- A single lever that seats and frees a slide-in unit of a disk shelf over its last 10 mm of travel.
- Datum: foot of the unit's rear face, on its middle line; y out to the rear, z up.
- Pivot: a 5 mm shoulder, 1.65 mm high, at x −98, y 12, on a lug whose upper face is at z 1.
- Partition: face at x −108, with a window 3.4 mm high, z 0.5 to 3.9, from y 8 to 17.5. The lever pulls against the window's rear edge, which is a post that ends at y 22. This post must also turn the lever in as the unit arrives. Behind it a channel, as high as the window and 3.2 mm deep, runs out to the rear.
- A plastic latch sits on the free end, with fixings at (−18, 12) and (0, 12). The thumb presses up to x 25.
- A port face with cables stands behind the lever, so it must stay low: z 10 at most.
- Swing 74 degrees. Hand force up to 50 N, anywhere along the lever and latch.
- Gripped with bare fingers; dry air.
- Quantity: 80,000 a year.

One arm takes the whole load, and the window is only 3.4 mm high, so strength has to come from the steel. Pressed at x 25, 50 N acts 123 mm from the pivot. The toe reaches 13 mm, so its tip sees 50 x 123 / 13 = 473 N. At its root, 4 mm back and 5 mm deep in 1.5 mm sheet, that is 473 x 4 / 6.25 mm³ = 303 MPa. S355 holds this, while plain galvanised sheet might yield. The lever is stamped, tumbled for the fingers and blackened.

The blade is 10.6 mm wide and ends at x 10, beyond both latch rivets. A flange 63 mm long turns up along its outer edge to z 7.6. It stiffens the arm and gives the fingers an edge to pull.

Beside the toe stands a heel. It meets the post first and swings the toe into the window. The eye is 5.15 mm, so the lever turns freely on its shoulder.

The part in CadQuery (millimetres):

```python
"""Module lever."""

import cadquery as cq

RIVET_HOLE = 3.3
PIVOT_Y = 12
LEVER_T = 1.5
EYE = 5.15
ARM_W = 5.3
TOE = [(4, -ARM_W), (9, 0.3), (13, 1.5), (13, ARM_W)]  # from the pivot: toward the partition, then to the rear
HEEL = [(6, ARM_W), (3.5, 8), (2.5, 12.6), (-1, 12.6), (-6, ARM_W)]  # meets the post as the module slides in, and turns the toe into its window
MOD_T = 1
MOD_PIVOT = -98
BLADE_Z = MOD_T + 0.05
GRIP_Z = 7.6
GRIP_Y = 20.3
LATCH_RIVETS = [(-18, PIVOT_Y), (0, PIVOT_Y)]


t, edge = LEVER_T, PIVOT_Y + ARM_W
toe = [(MOD_PIVOT - u, PIVOT_Y + v) for u, v in TOE + HEEL]
outline = [(10, edge), (10, PIVOT_Y - ARM_W), *toe]
blade = cq.Sketch().polygon([*outline, outline[0]]).vertices().fillet(0.8)
lever = cq.Workplane("XY", origin=(0, 0, BLADE_Z)).placeSketch(blade).extrude(t)

# Bent sheet; the inside radius is one thickness.
flange = (
    cq.Workplane("YZ", origin=(-88, 0, 0))
    .moveTo(edge - 1, BLADE_Z)
    .lineTo(GRIP_Y - 2 * t, BLADE_Z)
    .radiusArc((GRIP_Y, BLADE_Z + 2 * t), -2 * t)
    .lineTo(GRIP_Y, GRIP_Z)
    .lineTo(GRIP_Y - t, GRIP_Z)
    .lineTo(GRIP_Y - t, BLADE_Z + 2 * t)
    .radiusArc((GRIP_Y - 2 * t, BLADE_Z + t), t)
    .lineTo(edge - 1, BLADE_Z + t)
    .close()
    .extrude(63)
)
lever = lever.union(flange)

holes = (
    cq.Workplane("XY", origin=(0, 0, BLADE_Z))
    .pushPoints([(MOD_PIVOT, PIVOT_Y)])
    .circle(EYE / 2)
    .extrude(t)
    .pushPoints(LATCH_RIVETS)
    .circle(RIVET_HOLE / 2)
    .extrude(t)
)
result = lever.cut(holes)
```
